A small stepper drives the lead screw of a wafer lift from below. It must come out toward the rear for service while its bracket stays in place. Design what joins motor and bracket.

Datum: the bracket's foot on the screw's axis, y to the rear, z up.
- Bracket: two legs, at x ±9 to ±18, y -18 to 29. A 22 mm bore on the axis cuts into their inner sides. M4 threads, 11 mm deep, at x ±13.5, y 23.5.
- Motor: 35 mm square, 34 long, 0.17 kg, 0.14 N m. Pilot 22 x 2 mm, M3 threads 4.5 mm deep on a 26 mm square, shaft 5 mm and 20 long.
- The coupling starts at z 4 and the lead screw ends at z 14. The shaft should enter the coupling by 9 mm.
- The lift's carriage passes at x -20, and the floor is at z -52.6. The sill of the service window in the rear wall is at z -44.
- Cleanroom, 5 to 40 °C; 150 a year.

The thickness follows from the shaft. With 7 mm between motor and bracket, the 20 mm shaft ends at z 13, which is 9 mm inside the coupling and 1 mm short of the lead screw.

The plate is milled from 6061-T6 and anodised. It measures 36 x 47 mm, like the bracket's foot, and clears the carriage by 2 mm.

A 21.96 mm spigot, 1.5 high, enters the bracket's bore. A 22 mm recess underneath takes the motor's pilot, so the motor is centred on the screw's axis.

The four M3 motor screws lie under the bracket's legs. Their heads are therefore sunk 3.2 mm, which leaves 3.8 mm of plate beneath them.

The two M4 holes lie behind the motor, and their screws go in from below. With these out and the coupling's lower set screw loosened, motor and plate sink 10 mm, which frees shaft and spigot, and leave to the rear. The floor allows 11.6 mm. The sunk motor reaches down to z -51, 7 mm below the window's sill, so once the shaft is behind the coupling, motor and plate rise 8 mm. The spigot then still passes 0.5 mm under the bracket.

The part in FreeCAD (millimetres):

```python
"""Lift motor plate. The motor's face (NEMA 14) is z = 0."""

import FreeCAD as App
import Part
from FreeCAD import Vector

FIT = 0.04  # comes off pilots and tongues
EDGE = 0.4
CLEAR = {2: 2.4, 2.5: 2.9, 3: 3.4, 4: 4.5}
COUNTERBORE = {2: 4.5, 2.5: 5, 3: 6, 4: 8}
MOTORS = {"Rotation": (42, 40, 31, 22), "Lift": (35, 34, 26, 20)}  # NEMA 17 and 14: square, length, screws apart, shaft
MOTOR_PILOT = 22
LANTERN_W = 36
LANTERN_HEEL = 11
LIFT_PLATE_T, LIFT_PLATE_SINK, LIFT_PLATE_HOLE, LIFT_PLATE_SPIGOT, LIFT_PLATE_RECESS = 7, 3.2, 17, 1.5, 2.5
LIFT_PLATE_SCREWS = [(side * 13.5, 23.5) for side in (-1, 1)]  # behind the motor
DOWN = Vector(0, 0, -1)


def square(side, x=0, y=0):
    return [(x + i * side / 2, y + j * side / 2) for i in (-1, 1) for j in (-1, 1)]


def drill(points, z, d, depth):
    return [Part.makeCylinder(d / 2, depth, Vector(x, y, z), DOWN) for x, y in points]


def fit_bore(d, depth):
    """An H7 bore with its lead-in, up from z = 0."""
    return [Part.makeCylinder(d / 2, depth), Part.makeCone(d / 2 + EDGE, d / 2, EDGE)]


def counterbore(points, z, d, sink, depth):
    return drill(points, z, COUNTERBORE[d], sink) + drill(points, z, CLEAR[d], depth)


spigot, top = MOTOR_PILOT - FIT, LIFT_PLATE_T + LIFT_PLATE_SPIGOT

plate = Part.makeBox(LANTERN_W, LANTERN_W + LANTERN_HEEL, LIFT_PLATE_T, Vector(-LANTERN_W / 2, -LANTERN_W / 2, 0))
plate = plate.makeFillet(2, [e for e in plate.Edges if e.BoundBox.ZLength > LIFT_PLATE_T / 2])

boss = Part.makeCylinder(spigot / 2, top)
boss = boss.makeChamfer(EDGE, [e for e in boss.Edges if e.CenterOfMass.z > top - 1e-3])

part = plate.fuse(boss).removeSplitter()

cuts = [Part.makeCylinder(LIFT_PLATE_HOLE / 2, top)]
cuts += fit_bore(MOTOR_PILOT, LIFT_PLATE_RECESS)
cuts += counterbore(square(MOTORS["Lift"][2]), LIFT_PLATE_T, 3, LIFT_PLATE_SINK, LIFT_PLATE_T)
cuts += drill(LIFT_PLATE_SCREWS, LIFT_PLATE_T, CLEAR[4], LIFT_PLATE_T)
for tool in cuts:
    part = part.cut(tool)

result = part.removeSplitter()
Part.show(result)
```
